One side of a roller conveyor 1,220 mm long. Datum: outer face, underside, mid-length.

- Rollers: 14, held by M8 screws 46 up, 14° askew; the first 582 before the middle, then every 78.5.
- Roller chains: up to 60 inward; joined and changed from above.
- Drive chain: leaves downward 61 inward, 218 past the middle; 14 x 57.
- Below, M6 screws 17 inward: legs at ±453 and ±537, ties at ±585, motor bracket at 192 and 332.
- Comb under the rollers: M5 from below, 64 inward, at -420, -130, 120 and 420.
- On top, 90 up: chain cover, M5, 14 inward at ±150 and ±545; guide posts, 22 across, M8 from below, 45 inward at 0 and ±470.
- Load: two cartons of 25 kg.
- 160 a year.

The chains must be reached from above, yet the guide posts need a seat on top. An even channel would serve one and spoil the other. So the top is a lip only 22 mm deep, with three tongues, 32 wide, that reach 62 inward just where the posts stand.

Below, the flange is 76 deep. It floors the chain space and takes the legs, ties, bracket and comb. A notch lets the drive chain out, and an 11 mm hole under each post admits the key for its screw. The posts go on before the legs, whose plates then cover the outer two holes.

Laser cutting makes all the large openings in one pass, and two bends finish the shape. In 3 mm S235 the web alone carries the load: half of two cartons, 245 N, at the middle of 990 between legs gives 61 N m, or 15 MPa.

The roller holes are 9.5, so that an M8 screw passes 3 mm of web at 14°. Pressed-in nuts take the M6 and the cover's M5 screws, as a spanner would not fit among the chains.

The part in CadQuery (millimetres):

```python
"""Near side. Its outer face is at x = 320, with inward toward -X; its underside is at z = 530, and its mid-length at y = 0."""

import math
import cadquery as cq


def corners(x, y):
    return [(x, y), (-x, y), (-x, -y), (x, -y)]


CLEAR = {3: 3.4, 4: 4.5, 5: 5.5, 6: 6.6, 8: 9.0, 10: 11.0, 12: 13.5, 16: 17.5}
CLINCH = {4: (5.4, 7.9, 2), 5: (6.4, 8.7, 2), 6: (8.7, 11, 4)}  # self-clinching nuts: hole, across, high
CONVEYOR_L = 1220
SIDE_T = 3
SIDE_LOW = 530
SIDE_TOP = 620
NEAR_X = 320
SIDE_COVER = 76
SIDE_LIP = 22
TONGUE = (62, 32)
LINK = 9.525
ROLLER_SPAN, TRACK_GAP = 8 * LINK, 19
TRACKS = [-22 - k * TRACK_GAP for k in range(3)]  # along a roller, from the near side's web; the last is the drive's
SKEW = math.atan2(TRACK_GAP, ROLLER_SPAN)
ROLLER_Z = 576
ROLLER_COUNT = 14
DRIVEN = 10
ROLLERS = [-582 + k * ROLLER_SPAN / math.cos(SKEW) for k in range(ROLLER_COUNT)]  # where their axes meet the near side's web
AXLE_HOLE = 9.5
LEGS = corners(290, 495)
BOLT_X = 303
LEG_BOLT_Y = 42
CROSS_Y = 585
KEY_HOLE = 11
COVER_SCREWS = [(306, y) for y in (-545, -150, 150, 545)]
COMB_SCREWS = [(256, y) for y in (-420, -130, 120, 420)]
GUARD_MID = 262
BRACKET_BOLTS = (GUARD_MID - 70, GUARD_MID + 70)
CHAIN_SLOT = (80, 36)
GUIDE_POSTS = (-470, 0, 470)
GUIDE_POST_X = 275

FRAME_BOLTS = [y + s * LEG_BOLT_Y for _, y in LEGS[1:3] for s in (-1, 1)] + [-CROSS_Y, CROSS_Y]
NEAR_BOLTS = [(BOLT_X, y) for y in (*FRAME_BOLTS, *BRACKET_BOLTS)]
POST_HOLES = [(GUIDE_POST_X, y) for y in GUIDE_POSTS]
WEB_FACE = NEAR_X - SIDE_T
BEND = 2 * SIDE_T  # outside radius of the bends; the inside radius is SIDE_T


def rollers_at(x):
    """Where the rollers' axes pass through x, as (y, z)."""
    return [(y + (WEB_FACE - x) * math.tan(SKEW), ROLLER_Z) for y in ROLLERS]


def by_drive(along):
    """A place along the driven roller's axis, as (x, y)."""
    return WEB_FACE + along * math.cos(SKEW), ROLLERS[DRIVEN] - along * math.sin(SKEW)


def holes(d, points, z):
    """Tools for holes through a flange whose underside is at z."""
    return cq.Workplane("XY", origin=(0, 0, z)).pushPoints(points).circle(d / 2).extrude(SIDE_T)


side = (
    cq.Workplane("XZ")
    .moveTo(NEAR_X - SIDE_COVER, SIDE_LOW)
    .lineTo(NEAR_X - BEND, SIDE_LOW)
    .tangentArcPoint((NEAR_X, SIDE_LOW + BEND), relative=False)
    .lineTo(NEAR_X, SIDE_TOP - BEND)
    .tangentArcPoint((NEAR_X - BEND, SIDE_TOP), relative=False)
    .lineTo(NEAR_X - SIDE_LIP, SIDE_TOP)
    .lineTo(NEAR_X - SIDE_LIP, SIDE_TOP - SIDE_T)
    .lineTo(NEAR_X - BEND, SIDE_TOP - SIDE_T)
    .tangentArcPoint((WEB_FACE, SIDE_TOP - BEND), relative=False)
    .lineTo(WEB_FACE, SIDE_LOW + BEND)
    .tangentArcPoint((NEAR_X - BEND, SIDE_LOW + SIDE_T), relative=False)
    .lineTo(NEAR_X - SIDE_COVER, SIDE_LOW + SIDE_T)
    .close()
    .extrude(CONVEYOR_L / 2, both=True)
)

tongues = (
    cq.Workplane("XY", origin=(0, 0, SIDE_TOP - SIDE_T))
    .pushPoints([(NEAR_X - TONGUE[0], y) for y in GUIDE_POSTS])
    .box(TONGUE[0] - 2 * SIDE_T - 4, TONGUE[1], SIDE_T, centered=(False, True, False))
    .edges("|Z")
    .fillet(5)
)
side = side.union(tongues)

axle_holes = (
    cq.Workplane("YZ", origin=(WEB_FACE, 0, 0))
    .pushPoints(rollers_at(NEAR_X - SIDE_T / 2))
    .circle(AXLE_HOLE / 2)
    .extrude(SIDE_T)
)
side = side.cut(axle_holes)

for d, points in ((CLINCH[6][0], NEAR_BOLTS), (KEY_HOLE, POST_HOLES), (CLEAR[5], COMB_SCREWS)):
    side = side.cut(holes(d, points, SIDE_LOW))
for d, points in ((CLINCH[5][0], COVER_SCREWS), (CLEAR[8], POST_HOLES)):
    side = side.cut(holes(d, points, SIDE_TOP - SIDE_T))

chain_slot = (
    cq.Workplane("XY", origin=(*by_drive(TRACKS[2]), SIDE_LOW))
    .rect(*CHAIN_SLOT[::-1])
    .extrude(SIDE_T)
)
result = side.cut(chain_slot)
```
